Close the open side of a control box that hangs on a machine and holds 220 V parts.

- The opening's frame measures 150 mm from front to rear and 312 mm in height.
- M3 threads lie 15 and 135 mm behind the front edge, 146 mm above and below mid-height.
- A solid-state relay sits inside, 108 mm behind the front and 70 mm above mid-height, about 75 mm from the opening. Its warmth must get out.
- Fingers must not get in.
- The box is of powder-coated steel and is wired to earth; its M3 threads are in steel nuts pressed into the frame. A 220 V wire that comes loose must not make the lid live.
- The fitter removes the lid with a hand tool to reach fuse wiring, relay and valve.
- It is in view, indoors, and carries nothing. 300 are needed a year.

With no load and a flat frame to lie on, the lid can be a flat sheet: 1.2 mm DC01, 150 x 312 mm, cut by laser and powder coated. It needs no bends, because the box's frame keeps it flat. Corner radii of 1 mm take off the sharp points.

Four 3.4 mm holes match the M3 threads, with 0.4 mm of play for the folded box's tolerance.

Six slots, each 50 x 3 mm, lie 10 mm apart opposite the relay, centred 110 mm behind the front and 70 mm above mid-height. Together they open about 890 mm². At 3 mm they are too narrow for a finger, and the relay is a further 75 mm inside. The laser cuts them in the same pass as the outline.

With powder coat under all four screw heads and against the frame, the lid would have no sure path to earth, and a loose 220 V wire could make it live. So a circle of 8 mm diameter round the lower rear screw hole is masked from the powder coat on the outer face. That hole's M3 x 6 screw, with a bare thread and a toothed lock washer under its head, joins the lid to the earthed box. The box's designer is asked to keep powder coat out of that screw's nut and the 4.2 mm hole that the nut is pressed into.

The washer is 6 mm wide, so 1 mm of bare steel shows all round it. This ring tells the fitter where the earthing screw goes back, and a film of grease keeps it from rust.

The part in CadQuery (millimetres):

```python
"""Box lid."""

import cadquery as cq


def both(size, about=0):
    return about - size, about + size


SHEET = 1.2
CLEAR = {3: 3.4, 4: 4.5, 5: 5.5, 6: 6.6, 8: 9}
BOX_HEIGHT = 312
BOX_DEEP = 150
LID_SCREWS = [(y, z) for y in (15, 135) for z in both(BOX_HEIGHT / 2 - 10)]

lid = (
    cq.Workplane("XY")
    .box(BOX_DEEP, BOX_HEIGHT, SHEET, centered=(False, True, False))
    .edges("|Z")
    .fillet(1)
    .faces(">Z")
    .workplane(origin=(0, 0, 0))
    .pushPoints(LID_SCREWS)
    .hole(CLEAR[3])  # the one at (135, -146) earths the lid: no powder coat within 8 mm diameter on the outer face, z = 0
    .faces(">Z")
    .workplane(origin=(110, 70, 0))
    .rarray(1, 10, 1, 6)
    .slot2D(50, 3)
    .cutThruAll()  # vents
)

result = lid
```
